A formed ABS turret, 3 mm thick and about 0.3 kg, covers a lidar on our robot. It has to be held from inside: an aluminium plate 4 thick lies 27 below the underside of the turret's top, and screws come up through it.

Four fittings bridge that gap, at 28 and 44 from the lidar's axis, so 480 a year are needed. Each takes a 4.2 × 13 tapping screw from below. From the screw's axis, the lidar's square body, 26 high, is 11.5 away on one side, and the turret's front wall is at least 16 away on another. No fastener may show on top. The load is small: the turret's own weight, at 5 g about 15 N. It is mostly dry inside but warm from the lidar.

With no screw allowed on top, the upper end is bonded to the turret and only the lower end is screwed.

The two ends want different sizes. The stem is 9 across, which leaves nearly 3 mm of wall round the screw and keeps 7 from the lidar. In its last 6 mm it flares to 16. That more than triples the bond area, from 64 to 201 mm², and still clears the lidar by 3.5.

The height is 27, the gap. The bore is 3.3, for the tapping screw to cut its own thread, and 11 deep. The screw reaches 13 − 4 = 9 into it, so it doesn't bottom out. A tapping screw is enough here, as the turret seldom comes off.

PA12 holds such a thread without splitting and, once primed, bonds to ABS with methacrylate. Powder printing makes the flared shape with no mould.

CAD program (build123d, mm):

```python
"""Turret boss. Bonded under the turret's top, for a tapping screw"""

from build123d import *

WALL = 3
DECK_Z = 850
PLINTH_T = 5
PLINTH_Z = DECK_Z + PLINTH_T
BOSS_DEPTH = 11
TURRET = [(PLINTH_Z, -136, 44, 82, 103), (868, -126, 38, 78, 97), (960, -114, 32, 73, 91), (974, -110, 29, 69, 87), (1019, -105, 26, 67, 84)]  # height, front, back, half widths there; it steps in under the sound holes
LIDAR_Z = 989


def rounded(points):
    """A face through corners (x, y) or (x, y, radius)."""
    face = Face(Wire.make_polygon([(p[0], p[1], 0) for p in points]))
    for p in points:
        if len(p) > 2:
            face = face.fillet_2d(p[2], [face.vertices().sort_by_distance((p[0], p[1], 0))[0]])
    return face if face.normal_at().Z > 0 else -face


def rod(d, z0, z1, x=0, y=0):
    return Solid.make_cylinder(d / 2, abs(z1 - z0), Plane((x, y, min(z0, z1))))


def turned(profile):
    """A profile of (radius, z), revolved about z."""
    return Solid.revolve(Plane.XZ * rounded(profile), 360, Axis.Z)


def capped(profile):
    return [(0, profile[0][1]), *profile, (0, profile[-1][1])]


def cut(*shapes):
    add(list(shapes), mode=Mode.SUBTRACT)


TURRET_TOP = TURRET[-1][0]

high = TURRET_TOP - WALL - LIDAR_Z
with BuildPart() as part:
    add(turned(capped([(4.5, 0), (4.5, high - 6), (8, high - 2), (8, high)])))
    cut(rod(3.3, 0, BOSS_DEPTH))

result = part.part
```
